We need a nut that clamps two bearing inner rings and a spacer against the shoulder of a small ball screw. The screw turns at up to 3,000 rpm in both directions.

From the rear face of the bearings, the shaft carries M4 × 0.5 up to 6.5, then drops to 3 mm. A coupling begins at 7.5. The inner ring's face reaches 6.9 across; beyond it lie shields that must not be touched. The nut is tightened at the bottom of a 14.2 hole that is 4.5 deep. A fixed ring with a 10.5 bore is then fitted round it.

If the slide runs into its rear stop, the screw pulls on the nut with about 1,150 N, and the rings must not part. The clamping faces must be square to the thread. Plan on 1,500 a year.

The clamp has to exceed 1,150 N. Tightened to 1 N m, an M4 thread gives about 1 / (0.2 × 0.004) = 1,250 N, or 128 MPa on the thread's 9.8 mm². The margin is thin and depends on friction, so the torque is to be confirmed by test.

I turn the nut from hexagon bar in free-cutting steel, so the flats need no milling. The hexagon is 7.94 across flats, for a spanner of 8. Its corners measure 9.2, which clears the fixed ring by 0.65 a side.

A round nose, 6.6 across and 2.4 long, bears on the inner ring only. It also lifts the hexagon, which then ends 1.5 outside the 4.5 deep hole, where a socket finds it easily. The overall length of 6 uses nearly all the thread, 12 turns, and stays 1.5 clear of the coupling.

Thread and nose are cut in one chucking, so the nut bears square and does not bend the thin journal.

The plain thread does not lock itself. Anaerobic locking compound on it keeps the nut from working loose as the screw reverses. The compound changes the friction, so the torque test is made with it applied.

The model, in build123d:

```python
"""Locknut. Tightened to 1 N m, it clamps both inner rings and the collar solid with 1250 N; none of that passes the balls."""

from build123d import *

BEARING_BORE = 4
LOCKNUT_L, LOCKNUT_FLATS = 6, 7.938  # hexagon bar, for a spanner of 8
LOCKNUT_NOSE_D = 6.6
LOCKNUT_NOSE_L = 2.4
UP = (Align.CENTER, Align.CENTER, Align.MIN)

with BuildPart() as nut:
    with BuildSketch(Plane.XY.offset(LOCKNUT_NOSE_L)):
        RegularPolygon(LOCKNUT_FLATS / 2, 6, major_radius=False)
    extrude(amount=LOCKNUT_L - LOCKNUT_NOSE_L)
    Cylinder(LOCKNUT_NOSE_D / 2, LOCKNUT_NOSE_L, align=UP)
    Hole(BEARING_BORE / 2)

result = nut.part
```
